This is a visible quarter of the silver cover round a mobile robot's base: the one left of the screen, and again diagonally opposite. 40 a year.

- Datum: robot axis and floor, mm; x to the left, y to the front.
- Top: lies on a plate at z = 158, under a black ring at z = 161 of radius 164 to 177. The plate is 5 thick, of radius 172, and cut off at y = 150. M3 screws pass down through lugs of radius 6 on the ring's inner edge, at radius 161, 12° and 38° forward of the x axis.
- Bottom: joins a trim band of outer radius 188 whose top edge is at z = 84.
- Front: borders a panel 146 wide, z 64 to 168, whose back is at y = 158. M3 screws at x = 67, z = 91 and 148 hold the panel from inside.
- Side: meets the next quarter at y = 0.
- Stay within radius 205. Drips and knocks; no hard mould; printer bed 250 square.

At 40 a year without a mould, printing suits this shape, and a quarter fits the 250 mm bed. I print it in ABS, upside down on its top flange, then fill, sand and paint it silver.

Outside, two cones meet in a crease at z = 107, where the radius is 200 mm. The upper cone runs in to 177 mm, flush with the black ring. The wall is 2.4 mm at the crease.

The 3 mm top flange fills the space between plate and ring exactly, so the ring's screws clamp it. At the bottom, a seat of radius 188.1 mm leaves a 0.1 mm glue line on the trim band.

Beside the panel, a wall runs inward to a 3 mm flange at y = 158, with two 3.4 mm holes for the panel's screws. The gap to the panel is 0.3 mm. The side edge has no fixing, so a 2.4 mm rib keeps it in shape. It stops 0.25 mm short of y = 0, half of the seam.

CAD program (build123d, mm):

```python
"""Left cover. The origin is the robot's axis on the floor, but here x runs to the right and y to the back, so the part lies at negative x and y."""

import functools
import math
from build123d import *

CLEAR = {2: 2.4, 2.5: 2.9, 3: 3.4, 4: 4.5, 5: 5.5}
GAP, SEAM = 0.3, 0.5  # between covers, and between their front and rear halves


def corners(x, y):
    return [(x, y), (-x, y), (-x, -y), (x, -y)]


def polar(radius, angle):
    return radius * math.cos(math.radians(angle)), radius * math.sin(math.radians(angle))


BASE_R = 200
TRIM_R = 188
TRIM_TOP = 84
COVER_BOTTOM, COVER_BOTTOM_R, CREASE_Z, COVER_TOP, COVER_TOP_R = 78, 191, 107, 161, 177
COVER_WALL, COVER_FLANGE_R, COVER_RIB, COVER_RAMP_X, COVER_SETBACK, GLUE_LINE = 2.4, 155, 8, 88, 2, 0.1
RING_SCREWS = [(sx * x, sy * y) for x, y in (polar(161, 12), polar(161, 38)) for sx, sy in corners(1, 1)]
PANEL_HALF, PANEL_BOTTOM, PANEL_TOP, PANEL_FACE, PANEL_BACK, PANEL_WALL = 73, 64, 168, 187, 158, 3
PANEL_SCREWS = [(x, z) for x in (-67, 67) for z in (91, 148)]
BOSS_D = 8
PLATE_Z = 153
PLATE_T = 5
PLATE_R = 172
PLATE_TOP = PLATE_Z + PLATE_T
UP = (0, 0, 1)
FRONT = (0, -1, 0)
UNDER = (Align.CENTER, Align.CENTER, Align.MAX)


def at(x, y, z, out=UP):
    """A place on a face, with its z pointing out of the face."""
    return Location(Plane((x, y, z), x_dir=(0, 1, 0) if abs(out[0]) > 0.9 else (1, 0, 0), z_dir=out))


def places(points, z, out=UP, frame=Pos()):
    return [frame * at(x, y, z, out) for x, y in points]


def bore(d, depth):
    Cylinder(d / 2, depth, align=UNDER, mode=Mode.SUBTRACT)


def turned(outline):
    """A solid of revolution about z from its (radius, z) corners."""
    with BuildPart() as solid:
        with BuildSketch(Plane.XZ):
            Polygon(*outline, align=None)
        revolve(axis=Axis.Z)
    return solid.part


@functools.cache
def make_right_cover():
    """The quarter of the middle cover right of the screen; turned by 180 degrees it is the rear left one. Its seams lie at the sides"""
    seat, window = TRIM_R + GLUE_LINE, PANEL_HALF + GAP
    outside = [(COVER_BOTTOM_R - 0.5, PANEL_BOTTOM), (COVER_BOTTOM_R, COVER_BOTTOM), (BASE_R, CREASE_Z), (COVER_TOP_R, COVER_TOP)]
    inside = [(COVER_FLANGE_R, COVER_TOP), (COVER_FLANGE_R, PLATE_TOP), (COVER_TOP_R - COVER_WALL / 2, PLATE_TOP), (BASE_R - COVER_WALL, CREASE_Z), (seat + 3, TRIM_TOP + 3), (seat, TRIM_TOP), (seat, PANEL_BOTTOM)]
    rib = [(seat + 1, TRIM_TOP + GAP), (BASE_R - 1, CREASE_Z), (COVER_TOP_R - 1, PLATE_TOP), (PLATE_R + 1, PLATE_TOP), (PLATE_R + 1, PLATE_Z - 6), (BASE_R - COVER_WALL - COVER_RIB, CREASE_Z), (seat - COVER_RIB / 2, TRIM_TOP + GAP)]
    with BuildPart() as cover:
        with BuildSketch(Plane.XY.offset(TRIM_TOP + GAP)):  # wall and flange of the window
            with Locations((window, -PANEL_BACK)):
                Rectangle(COVER_WALL, BASE_R, align=(Align.MIN, Align.MAX))
            with Locations((window + COVER_WALL, -PANEL_BACK)):
                Rectangle(2 * BOSS_D, PANEL_WALL, align=(Align.MAX, Align.MIN))
        extrude(amount=COVER_TOP - TRIM_TOP - GAP)
        add(turned([(0, PANEL_BOTTOM), *[(r - 1, z) for r, z in outside], (0, COVER_TOP)]), mode=Mode.INTERSECT)
        with BuildPart():
            add(turned(outside + inside))
            with BuildSketch(Plane.XZ.offset(SEAM / 2)):
                Polygon((window, PANEL_BOTTOM), (window + 1, PANEL_BOTTOM), (COVER_RAMP_X, COVER_BOTTOM), (2 * BASE_R, COVER_BOTTOM), (2 * BASE_R, PANEL_TOP), (window, PANEL_TOP), align=None)
            extrude(amount=PANEL_FACE - COVER_SETBACK - SEAM / 2, mode=Mode.INTERSECT)
        with BuildSketch(Plane.XZ.offset(SEAM / 2)):  # a rib keeps the free edge in shape
            Polygon(*rib, align=None)
        extrude(amount=COVER_WALL)
        with Locations(*places(RING_SCREWS, COVER_TOP)):
            bore(CLEAR[3], COVER_TOP - PLATE_TOP)
        with Locations(*[at(x, -PANEL_BACK, z, FRONT) for x, z in PANEL_SCREWS]):
            bore(CLEAR[3], PANEL_WALL)
    return cover.part


with BuildPart() as cover:
    add(make_right_cover())
    mirror(about=Plane.YZ, mode=Mode.REPLACE)

result = cover.part
```
